A model dozer's blade swings left and right about one upright pin, and this is that pin. It goes from above into an 8 mm hole through a 20 mm thick steel cross member, and must sit fast there. On the member's top face, our datum, stands the blade's swivel tube: bore 8.05 mm, outside 16 mm, 26 mm high. The tube must turn freely, by 25° each way, and must not lift off when the blade is forced down with about 100 N. Pushing soil bends the pin by 8 N·m at the datum. Soil and damp are normal. Yearly number: 50.

The pin is held only below, so it bends most at the cross member's top. At 7.95 mm diameter the stress there is 8000 / 49 = 160 MPa. Mild steel would leave little margin for a knock, so I turn the pin from toughened 42CrMo4 and blacken it. The lower 20 mm is 8.03 mm, a press fit through the full thickness of the member, with a 1 mm taper to start it straight. Above the datum it steps down to 7.95 mm, which gives the tube 0.1 mm of play. A head 13 mm across and 2.5 mm high holds the tube down. Its underside is 26.1 mm up, so the tube keeps 0.1 mm of end play when the pin's lower end is pressed flush with the member's underside.

CAD program (CadQuery, mm):

```python
"""Kingpin. Pressed into the cross member, whose top is z = 0."""

import cadquery as cq

PLAY = 0.2
CROSS_LOW = 38
CROSS_T = 20
CROSS_TOP = CROSS_LOW + CROSS_T
KING_D = 8
SWIVEL_TOP = 84


def turned(*profile):
    """Revolves corners (diameter, z) about Z."""
    return (
        cq.Workplane("XZ")
        .polyline([(d / 2, z) for d, z in profile])
        .close()
        .revolve(360, (0, 0), (0, 1))
    )


top = SWIVEL_TOP - CROSS_TOP + PLAY / 2
result = turned(
    (0, -CROSS_T),
    (KING_D - 0.8, -CROSS_T),
    (KING_D + 0.03, 1 - CROSS_T),
    (KING_D + 0.03, 0),
    (KING_D - 0.05, 0.2),
    (KING_D - 0.05, top),
    (KING_D + 5, top),
    (KING_D + 5, top + 1.5),
    (KING_D + 3, top + 2.5),
    (0, top + 2.5),
)
```
